Wing skins of 0.3 mm aluminium buckle easily unless something backs them. This part backs both skins of a drone's left wing, behind the spar, from the boom to the tip.

With x outward from the aircraft's middle, y forward from the main joiner and z up from the chord plane: the bay runs from x = 456 to 1283, and the spar caps end at y = -23. There the skins' inner faces, less 0.15 mm of adhesive, lie at z = 19.3 and -7.8 inboard, 13.0 and -5.3 outboard. The chord shrinks from 236 to 168 mm.

Between x = 677 and 1223 an aileron with its rear spar and end ribs takes the last quarter of the chord and a little more. The spar leans: its front face lies 3.4 mm ahead of that quarter at the top, and up to 5.2 mm at the bottom. A servo bay 52 x 48 mm, centred at x = 727, y = -49, opens downward and needs room up to z = 6. A thin cable reaches it from inboard along y = -48. Weight this far out costs roll response. We need 200 a year.

Foam backs the skin well, but a solid core is more than the skin needs. It needs support at short intervals, so I rout nine windows right through: four inboard of the aileron in two rows, and five along it. None is wider than about 35 mm across the chord, which keeps the unsupported skin panels small, and ribs of about 10 mm stay between neighbours along the span, and 6 mm between the two rows.

The core is one piece about 826 mm long, following the wing section. Its rear edge steps forward around the aileron and its spar, and returns to 88% of the chord at the outer end. Along the aileron the edge is cut upright, 5.8 mm ahead of the last quarter, and clears the spar's foot by 0.6 mm. Set to clear only the spar's top, at 3.9 mm, it would overlap the foot by 1.3 mm.

The servo bay gets a pocket from below, 1 mm larger all round than the bay and up to z = 7. It runs out through the core's front edge, as the foam left between the two would thin from 1.9 mm to nothing and tear. A groove 10 mm wide at the same height brings the cable, passing under the foam ribs. The windows leave it floppy before bonding, so it is laid into the lower skin, which holds it straight.

The part in build123d (millimetres):

```python
"""Left outer core. Drawn for the right wing and mirrored at the end, so the result runs outward along -x."""

import math
from collections import namedtuple
from build123d import *

GLUE = 0.15  # bond line
PLY = 3  # ribs, spars and bulkheads
Surface = namedtuple("Surface", "root outer tip above below edge hinge")
SKIN = 0.3  # aluminium sheet bonded on foam cores
WING = Surface((100, 82, -183), (1290, 52, -115), 1400, 0.27, 0.11, SKIN + GLUE / 2, 0.75)
STRAIGHT = 0.7  # sections run straight from this share of the chord to the trailing edge
LAP_SHARE = 0.085
CORE_SHARE = 0.88
TIP_SPIGOT = 7
SPAR_Y = -18
CAP_WIDTH = 10
CABLE_WAY_Y = -48
BAY_TOP = 7
CORE_CORNER = 4
CORE_RIB = 10
AILERON_XS = (690, 1210)
HINGE_GAP = 0.4
SPAR_LEAN = 2  # room for the foot of the aileron's spar, which lies up to 1.8 ahead of its top
ESC_X = 335
ESC_Y = -60
ESC_COVER = (96, 64, 1)
ESC_SCREWS = (86, 54)
ROD_LENGTH = 40
ARM_LENGTH = 18
ARM_LEAN = 15
AILERON_SERVO_X = 50
SERVO_HEIGHT = 5.2  # of the output over the cover's outer face
COVER_MIDDLE, COVER_SIZE = (-11, 6), (46, 42, 1.2)
COVER_SCREWS = ((-30, -11), (8, 23))
BOOM_X = 430
BOOM_RIB_WIDTH = 52
SIDES = (1, -1)


def corners(width, length):
    return [(a * width / 2, b * length / 2) for a in SIDES for b in SIDES]


def taper_at(surface, x):
    (x0, nose0, tail0), (x1, nose1, tail1) = surface.root, surface.outer
    share = (x - x0) / (x1 - x0)
    return nose0 + (nose1 - nose0) * share, tail0 + (tail1 - tail0) * share


def chord_at(surface, x):
    """Leading and trailing edge at x; the tip rounds off as a quarter ellipse."""
    nose, tail = taper_at(surface, x)
    beyond = max(x - surface.outer[0], 0) / (surface.tip + 0.5 - surface.outer[0])
    return tail + (nose - tail) * math.sqrt(1 - beyond ** 2), tail


def foil_point(x, nose, tail, depth, edge, t):
    """A point of the aerofoil; t is the root of its share of the chord. Depth and edge are negative underneath."""
    u = min(t * t, STRAIGHT)
    height = depth * math.copysign(math.sqrt(u), t) * (1 - t * t) * (1 - u / (3 * STRAIGHT))
    return Vector(x, nose - (nose - tail) * t * t, (nose - tail) * height + edge * math.tanh(6 * t))


def foil_side(x, nose, tail, depth, edge, wall, aft):
    """The edges of one side, from the leading edge to the share aft of the chord, one wall inside the skin."""
    def spot(t):
        way = (foil_point(x, nose, tail, depth, edge, t + 1e-4) - foil_point(x, nose, tail, depth, edge, t - 1e-4)).normalized()
        return foil_point(x, nose, tail, depth, edge, t) + Vector(0, -way.Z, way.Y) * math.copysign(wall, depth)

    ts = [math.sqrt(min(aft, STRAIGHT)) * k / 10 for k in range(11)]
    ways = [(spot(t + 1e-3) - spot(t - 1e-3)) / 2e-3 for t in (0, ts[-1])]
    curve = Edge.make_spline([spot(t) for t in ts], ways, parameters=ts, scale=False)
    if aft <= STRAIGHT:
        return [curve]
    end = spot(math.sqrt(aft))
    return [curve, Edge.make_line(curve @ 1, Vector(x, nose - (nose - tail) * aft, end.Z))]


def foil(x, nose, tail, above, below, edge, wall=0.0, aft=1.0):
    upper, lower = foil_side(x, nose, tail, above, edge, wall, aft), foil_side(x, nose, tail, -below, -edge, wall, aft)
    return Wire([*upper, Edge.make_line(upper[-1] @ 1, lower[-1] @ 1), *lower])


def section(surface, x, wall=0.0, aft=1.0):
    return foil(x, *chord_at(surface, x), surface.above, surface.below, surface.edge, wall, aft)


def skin_point(surface, x, y, side):
    nose, tail = chord_at(surface, x)
    return foil_point(x, nose, tail, surface.above if side > 0 else -surface.below, side * surface.edge, math.sqrt((nose - y) / (nose - tail)))


def panel(surface, start, end, wall=0.0, aft=1.0):
    return Solid.make_loft([section(surface, x, wall, aft) for x in (start, end)], True)


def chord_y(x, share):
    nose, tail = taper_at(WING, x)
    return nose - (nose - tail) * share


def chord_zone(start, end, front, rear, back=0.0):
    """The wing's plan between two shares of the chord; back moves its front edge aft."""
    return Face(Wire.make_polygon([(start, chord_y(start, front) - back), (start, chord_y(start, rear)), (end, chord_y(end, rear)), (end, chord_y(end, front) - back)]))


def hinge_place(surface, xs):
    """On the upper face at the hinge's inner end: x along the hinge, y forward, z out of that face."""
    ends = []
    for x in xs:
        nose, tail = chord_at(surface, x)
        ends.append(skin_point(surface, x, nose - (nose - tail) * surface.hinge, 1))
    along, back = ends[1] - ends[0], skin_point(surface, xs[0], chord_at(surface, xs[0])[1], 1) - ends[0]
    return Plane(ends[0], x_dir=along, z_dir=back.cross(along)).location


def underside_place(surface, x, y, length, along=(1, 0, 0)):
    """Flush with the lower face at x, y: z points into the surface."""
    chordwise = skin_point(surface, x, y + length / 2, -1) - skin_point(surface, x, y - length / 2, -1)
    return Plane(skin_point(surface, x, y, -1), x_dir=along, z_dir=Vector(along).cross(chordwise)).location


def linkage(surface, hinge, x):
    """Places of the horn, the servo's cover, its arm and the pushrod's two pins, x along the hinge."""
    horn = hinge * Pos(x, 0, 0)
    middle = (horn * Pos(COVER_MIDDLE[0], ROD_LENGTH + COVER_MIDDLE[1], 0)).position
    flush = Plane(underside_place(surface, middle.X, middle.Y, COVER_SIZE[1], Plane(hinge).x_dir))
    height = SERVO_HEIGHT - flush.to_local_coords(horn.position).Z
    servo = horn.position + flush.z_dir * height + flush.y_dir * math.sqrt(ROD_LENGTH ** 2 - height ** 2)
    cover = Plane(servo - flush.z_dir * SERVO_HEIGHT, x_dir=flush.x_dir, z_dir=flush.z_dir).location
    arm = Pos(servo - horn.position) * horn * Rot(-ARM_LEAN, 0, 0)
    pin = (arm * Pos(0, 0, -ARM_LENGTH)).position
    front = Plane(pin, x_dir=flush.x_dir, z_dir=flush.x_dir.cross(horn.position - servo)).location
    return horn, cover, arm, front, front * Pos(0, ROD_LENGTH, 0) * Rot(180, 0, 0)


AILERON_HINGE = hinge_place(WING, AILERON_XS)
AILERON_SPAN = AILERON_XS[1] - AILERON_XS[0]
AILERON_LINK = linkage(WING, AILERON_HINGE, AILERON_SERVO_X)
ESC_BAY = underside_place(WING, ESC_X, ESC_Y, ESC_COVER[1])


def seen_from_above(place, middle, size, grow, radius):
    """A bay's outline in the wing's plan."""
    spots = [(place * Pos(middle[0] + a * (size[0] / 2 + grow), middle[1] + b * (size[1] / 2 + grow))).position for a, b in ((1, 1), (-1, 1), (-1, -1), (1, -1))]
    with BuildSketch() as outline:
        Polygon(*[(spot.X, spot.Y) for spot in spots], align=None)
        fillet(outline.vertices(), radius)
    return outline.sketch


BAYS = {"servo": (AILERON_LINK[1], COVER_MIDDLE, COVER_SIZE, COVER_SCREWS), "controller": (ESC_BAY, (0, 0), ESC_COVER, corners(*ESC_SCREWS))}
OUTER_BAY = (BOOM_X + BOOM_RIB_WIDTH / 2, WING.outer[0] - TIP_SPIGOT)


def core_plan(start, end, behind):
    """A foam core lies behind the spar, or between it and the nose strips."""
    start, end, spar = start + 2 * GLUE, end - 2 * GLUE, CAP_WIDTH / 2 + 2 * GLUE
    with BuildSketch() as plan:
        add(chord_zone(start, end, LAP_SHARE, CORE_SHARE, 2 * GLUE))
        split(bisect_by=Plane.XZ.offset(-SPAR_Y + (spar if behind else -spar)), keep=Keep.TOP if behind else Keep.BOTTOM)
        if behind and start < AILERON_XS[0] < end:
            add(seen_from_above(AILERON_HINGE, (AILERON_SPAN / 2, HINGE_GAP + PLY + SPAR_LEAN - 50), (AILERON_SPAN + 26, 100), 0.5, CORE_CORNER), mode=Mode.SUBTRACT)
    return plan.sketch


def groove(start, end, y, width):
    with BuildSketch() as outline:
        with Locations(((start + end) / 2, y)):
            RectangleRounded(end - start + 30, width, CORE_CORNER)
    return outline.sketch


def bay_pocket(name, ahead):
    """The room for a bay; ahead carries it on forward, out through the core's front edge."""
    place, (x, y), (width, length, _), _ = BAYS[name]
    return seen_from_above(place, (x, y + ahead / 2), (width, length + ahead), 4, CORE_CORNER)


def core_windows(start, end, count, front, rear):
    """A row of windows right through a core, narrow enough for the skin not to buckle; front and rear give their edges' y at x."""
    pitch, windows = (end - start - CORE_RIB) / count, []
    for k in range(count):
        near, far = start + CORE_RIB + k * pitch, start + (k + 1) * pitch
        with BuildSketch() as window:
            Polygon((near, rear(near)), (far, rear(far)), (far, front(far)), (near, front(near)), align=None)
            fillet(window.vertices(), CORE_CORNER + 1)
        windows.append((window.sketch, 28))
    return windows


Core = namedtuple("Core", "start end behind pockets")
OUTER_CORE = Core(*OUTER_BAY, True,
                  [(groove(OUTER_BAY[0], AILERON_XS[0] + 10, CABLE_WAY_Y, 10), BAY_TOP), (bay_pocket("servo", 10), BAY_TOP),
                   *core_windows(OUTER_BAY[0], AILERON_XS[0], 2, lambda x: SPAR_Y - 12, lambda x: SPAR_Y - 42),
                   *core_windows(OUTER_BAY[0], AILERON_XS[0] - 15, 2, lambda x: SPAR_Y - 48, lambda x: chord_y(x, 0.73)),
                   *core_windows(AILERON_XS[0] + 70, OUTER_BAY[1], 5, lambda x: SPAR_Y - 12, lambda x: chord_y(x, 0.62))])


def foam_core(core):
    with BuildPart() as foam:
        extrude(core_plan(*core[:3]), 40, both=True)
        add(panel(WING, core.start - 1, core.end + 1, SKIN + GLUE, 0.92), mode=Mode.INTERSECT)
        for outline, top in core.pockets:
            extrude(outline.moved(Pos(0, 0, top)), 40, dir=(0, 0, -1), mode=Mode.SUBTRACT)
    return foam.part


def make_right_outer_core():
    return foam_core(OUTER_CORE)


piece = make_right_outer_core()

with BuildPart() as left:
    add(piece)
    mirror(about=Plane.YZ, mode=Mode.REPLACE)

result = left.part
```
